The thumb of a robot hand bends by climbing round a fixed toothed part with a motor-driven worm. This is the toothed part. One per hand, 200 a year.

Everything is measured from the thumb's pivot, a 3 mm pin through the carrier.

- Carrier: a slot 5.2 mm wide, open outward, with its floor 4.6 mm behind the pivot. A second pin, a 1.5 mm spring pin good for 1.58 kN, crosses it 6 mm straight outward.
- Worm: hardened steel, one start, right hand, module 0.6, 7 mm pitch diameter, axis 15.5 mm from the pivot. It meets the teeth from 46° below the outward line, thumb open, to 11° above it, thumb bent.

With all fingers pressing on the thumb, the worm must hold 2.0 N m. The gears are greased and covered by a boot.

Centres of 15.5 mm and a 7 mm worm leave a pitch diameter of 24 mm, which is 40 teeth. The worm visits only 57 degrees of them, and a whole wheel wouldn't go into the slot. I keep the teeth in front and cut the back off flat, 4.5 mm behind the pivot. A second cut, 7.5 mm above it, still leaves nearly three teeth beyond the worm's last position.

The blank is hobbed as a complete wheel and milled down afterwards, so the hob never meets a broken rim.

Holding 2.0 N m puts 168 N on the teeth. They are 5 mm wide and throated, so they wrap round the worm and bear along a line. If one tooth carried it all, I estimate 145 MPa, still to be tested. The spring pin keeps the part from turning and sees 2.0 / 0.006 = 333 N, about a fifth of its rating.

Phosphor bronze runs well against the hardened worm.

The part in FreeCAD (millimetres):

```python
"""Worm sector. With all four fingers' rated force on the thumb, one tooth alone is bent to 145 MPa"""

import math

import FreeCAD as App
import Part
from FreeCAD import Vector

PIVOT_D = 3
SLIP = 0.01


def polar(r, degrees):
    return r * math.cos(math.radians(degrees)), r * math.sin(math.radians(degrees))


MODULE = 0.6
WORM_D = 7
BACKLASH = 0.04
PRESSURE_ANGLE = 20
WORM_LEAD, LEAD_ANGLE = math.pi * MODULE, math.degrees(math.atan(MODULE / WORM_D))
SWING_TEETH = 30
FLEX_TEETH = 40
WHEEL_W = 5
WHEEL_PIN_R = 6
SPRING_PIN_D = 1.5
WHEEL_D = {teeth: MODULE * (teeth + 3) for teeth in (SWING_TEETH, FLEX_TEETH)}
SECTOR_BACK, SECTOR_TOP, SECTOR_CORNER_R = -4.5, 7.5, 7  # the flexion wheel is cut down to the teeth that it uses

THROAT_R = WORM_D / 2 + 1.25 * MODULE  # the hob is the worm with its tip clearance, fed in at the wheel's middle plane


def throat(z):
    """How much further out the wheel's tooth gaps lie at z than in its middle plane."""
    return THROAT_R - math.sqrt(THROAT_R**2 - z**2)


def wheel_gap(teeth, z):
    """An involute tooth gap at z; a tooth stands on +x in the middle plane."""
    pitch_r, shift = MODULE * teeth / 2, throat(z)
    base_r, root_r, out_r = pitch_r * math.cos(math.radians(PRESSURE_ANGLE)), pitch_r - 1.25 * MODULE + shift, WHEEL_D[teeth] / 2 + 0.06
    middle = 180 / teeth + math.degrees(z * math.tan(math.radians(LEAD_ANGLE)) / pitch_r)

    def flank(r, side):
        roll = [math.acos(min(base_r / radius, 1)) for radius in (pitch_r, r)]
        half = (WORM_LEAD / 4 + BACKLASH / 2 - shift * math.tan(roll[0])) / pitch_r - math.tan(roll[0]) + roll[0] + math.tan(roll[1]) - roll[1]
        return Vector(*polar(r, middle + side * math.degrees(half)), z)

    left, right = ([flank(r, side) for r in (root_r, (root_r + out_r) / 2, out_r)] for side in (-1, 1))
    return Part.Wire([
        Part.Arc(*left).toShape(),
        Part.LineSegment(left[-1], right[-1]).toShape(),
        Part.Arc(*right[::-1]).toShape(),
        Part.LineSegment(right[0], left[0]).toShape(),
    ])


def worm_wheel(teeth):
    """Throated, so that its teeth wrap round the worm and bear along a line"""
    half, throat_r, out_r = WHEEL_W / 2, MODULE * (teeth + 2) / 2, WHEEL_D[teeth] / 2
    land = math.sqrt(THROAT_R**2 - (THROAT_R + throat_r - out_r) ** 2)
    solid, ruled, closed, max_degree = True, False, False, 8
    gap = Part.makeLoft([wheel_gap(teeth, (half + 0.1) * k / 3) for k in range(-3, 4)], solid, ruled, closed, max_degree)

    # drawn on -x, which keeps the seam of the revolution off the sector's teeth
    low, high = Vector(-out_r, 0, -land), Vector(-out_r, 0, land)
    rim = Part.Arc(low, Vector(-throat_r, 0, 0), high).toShape()
    sides = Part.makePolygon([
        high,
        Vector(-out_r, 0, half),
        Vector(0, 0, half),
        Vector(0, 0, -half),
        Vector(-out_r, 0, -half),
        low,
    ])
    profile = Part.Face(Part.Wire([rim] + sides.Edges))
    wheel = profile.revolve(Vector(0, 0, 0), Vector(0, 0, 1), 360)

    wheel = wheel.cut([gap.rotated(Vector(0, 0, 0), Vector(0, 0, 1), 360 / teeth * k) for k in range(teeth)])
    pivot = Part.makeCylinder((PIVOT_D + SLIP) / 2, 2 * WHEEL_W, Vector(0, 0, -WHEEL_W))
    spring_pin = Part.makeCylinder(SPRING_PIN_D / 2, 2 * WHEEL_W, Vector(WHEEL_PIN_R, 0, -WHEEL_W))
    return wheel.cut([pivot, spring_pin])


def sector_block():
    out = WHEEL_D[FLEX_TEETH] / 2 + 1
    block = Part.makeBox(out - SECTOR_BACK, SECTOR_TOP + out, 2 * WHEEL_W, Vector(SECTOR_BACK, -out, -WHEEL_W))
    corner = [e for e in block.Edges if e.CenterOfMass.distanceToPoint(Vector(SECTOR_BACK, SECTOR_TOP, 0)) < 1e-4]
    return block.makeFillet(SECTOR_CORNER_R, corner)


sector = worm_wheel(FLEX_TEETH).common(sector_block())

result = sector
Part.show(result)
```
